- Spreads the heat of a drone's video transmitter, which gives off 1.5 W in a closed nose at up to 40 °C outside.
- Datum: the aircraft's centreline, y toward the nose.
- Module: a flat-backed board 26 wide, from y = 11 to 43, lying on this part.
- Both are held by 1.7 mm screws into four bosses at x = ±10, y = 14 and 40, with level tops.
- Free room at that height: 18 mm to each side, y from 7 to 65.
- Every tenth of a gram counts, as the aircraft sits at a weight limit.
- 60,000 needed a year.

Heat has to leave the module's back and reach more air than the board touches by itself. Aluminium conducts well for its weight, and a flat plate can be pierced and blanked in one stroke.

The plate is 28 mm wide, just more than the module, and runs 15 mm ahead of it to y = 58, tapering to 20 mm. That gives about 1,230 mm² against the board's 832. At 0.5 mm thick it weighs about 1.6 g, so more thickness would soon cost grams that the aircraft lacks.

Four 2 mm holes let the module's own screws hold it, so it adds no fasteners. There are four 2 x 8 mm slots in the front end. How warm the module gets while the drone waits on the ground in still air must be measured.

The model, in build123d:

```python
"""Heat plate."""

import math
from build123d import *

clear_d = 2.0
video_screws = [(10, 14), (10, 40)]
plate_t = 0.5


def pairs(*points):
    """Each point on the right and on the left."""
    return [(side * x, y) for x, y in points for side in (1, -1)]


def both(half):
    """The whole plan from its right half."""
    return [*half, *((-x, y, r) for x, y, r in reversed(half) if x)]


def outline(corners, z=0.0, inset=0.0):
    """Lines and arcs round anticlockwise corners (x, y, radius), moved in by inset. z may be a function of x and y."""
    lift = lambda p: Vector(p.X, p.Y, z(p.X, p.Y) if callable(z) else z)
    bends = []
    for before, (x, y, r), after in zip(corners[-1:] + corners[:-1], corners, corners[1:] + corners[:1]):
        u, v = (Vector(x, y) - Vector(*before[:2])).normalized(), (Vector(*after[:2]) - Vector(x, y)).normalized()
        turn = math.atan2(u.cross(v).Z, u.dot(v))
        inward = Vector(-u.Y - v.Y, u.X + v.X).normalized()
        p = Vector(x, y) + inward * (inset / math.cos(turn / 2))
        if not r:
            bends.append([lift(p)])
        elif abs(turn) < 1e-6:
            bends.append([lift(p - u * r), lift(p + v * r)])
        else:
            radius = max(r - math.copysign(1, turn) * inset, 0.3)
            back = radius * math.tan(abs(turn) / 2)
            bends.append([lift(p - u * back), lift(p + inward * math.copysign(radius / math.cos(turn / 2) - radius, turn)), lift(p + v * back)])
    edges = []
    for bend, following in zip(bends, bends[1:] + bends[:1]):
        if len(bend) > 1:
            edges.append(Edge.make_three_point_arc(*bend) if len(bend) == 3 else Edge.make_line(*bend))
        edges.append(Edge.make_line(bend[-1], following[0]))
    return Wire(edges)


plate_plan = both([(14, 10, 2), (14, 48, 4), (10, 58, 2)])
plate_slots = [(x, 47, 55) for x in (-6, -2, 2, 6)]

with BuildPart() as part:
    with BuildSketch():
        add(Face(outline(plate_plan)))
        with Locations(*pairs(*video_screws)):
            Circle(clear_d / 2, mode=Mode.SUBTRACT)
        for x, y0, y1 in plate_slots:
            with Locations((x, (y0 + y1) / 2)):
                SlotCenterToCenter(y1 - y0 - 2, 2, rotation=90, mode=Mode.SUBTRACT)
    extrude(amount=plate_t, dir=(0, 0, 1))

result = part.part
```
